- Purpose: two of these hold the connector of a treatment lead off a steel upright, so that the plastic shell round it carries no load. 400 a year.
- Datum: the middle of the upright's back face, which is 20 mm wide.
- The part joins that face for good.
- Seat: a 3 mm steel plate bears on it. The screw point lies 71.1 mm behind the datum and 27.7 mm outboard. The seat faces backward, turned 19.6° outboard.
- Screw: one M5, driven from outside. Nobody can hold a nut behind it.
- The two parts sit 60 mm apart in height, with the connector between them.
- Load on each: 35 N sideways, parallel to the seat and 108 mm behind it.

The weld end is the weak point. There the 35 N acts on a lever of 183 mm, which makes 6.4 N·m. A 20 × 4 mm steel section has Z = 53 mm³ and sees 120 MPa, about half of yield. At 3 mm it would be 213 MPa, too close to 235.

One bend makes the whole shape. A straight web runs back from the upright, and a flange folds outboard at 70° to it, so the seat faces the plate squarely. The web stands 2 to 6 mm outboard of the upright's middle, which leaves room for a weld on both sides.

A hole in the flange takes a pressed-in M5 clinch nut, so the screw goes in from outside alone. The flange's corners are rounded by 4 mm.

The model, in CadQuery:

```python
"""Socket bracket. Two are welded to the same upright's back, above and below the lead socket.

The origin is the screw point on the seat; x points outboard, y backward and z up. The brief's datum lies at (-27.7, -71.1, 0).
"""

import math
import cadquery as cq

WALL = 3  # the shells' mean wall
CROWN_R = 183
BULGE_R = 400
SOCKET_X = 134
SOCKET_PLATE = (34, 3)  # inside the shell: it keys the socket, and is screwed to the frame
PAD_PROUD = 2
TUBE = 20
PLATE_T = 4
POST_X = 105
POST_Y = 75
CLINCH_NUTS = {4: (5.4, 7.9, 2), 5: (6.4, 8.7, 2), 6: (8.7, 11, 4)}  # hole, body, its height
SOCKET_BRACKET_W = 20
SOCKET_BRACKET_OUT = 2
FLANGE_END = 10
BRACKET_BEND_R = 5

# The seat, square to the torso's skin at the socket
splay = math.asin(SOCKET_X / BULGE_R)
normal = cq.Vector(math.sin(splay), math.cos(splay), 0)
skin = cq.Vector(SOCKET_X, CROWN_R - BULGE_R + BULGE_R * math.cos(splay), 0)
seat = skin + normal * (PAD_PROUD - WALL - SOCKET_PLATE[1])

# The side view's corners, from the screw point
aside = seat.x - POST_X - SOCKET_BRACKET_OUT
foot = POST_Y + TUBE / 2 - seat.y
end = (FLANGE_END * math.cos(splay), -FLANGE_END * math.sin(splay))
outer = (-aside, aside * math.tan(splay))
inner = (PLATE_T - aside, (aside - PLATE_T) * math.tan(splay) - PLATE_T / math.cos(splay))

bracket = (
    cq.Workplane("XY")
    .polyline([
        end,
        outer,
        (outer[0], foot),
        (inner[0], foot),
        inner,
        (end[0] - PLATE_T * normal.x, end[1] - PLATE_T * normal.y),
    ])
    .close()
    .extrude(SOCKET_BRACKET_W / 2, both=True)
    # the bend
    .edges(cq.selectors.NearestToPointSelector((*outer, 0)))
    .fillet(BRACKET_BEND_R + PLATE_T)
    .edges(cq.selectors.NearestToPointSelector((*inner, 0)))
    .fillet(BRACKET_BEND_R)
    # the flange's free corners
    .edges(cq.selectors.ParallelDirSelector(normal))
    .fillet(PLATE_T)
)

nut_hole = (
    cq.Workplane(cq.Plane(origin=(0, 0, 0), xDir=(0, 0, 1), normal=normal))
    .circle(CLINCH_NUTS[5][0] / 2)
    .extrude(-PLATE_T)
)

result = bracket.cut(nut_hole)
```
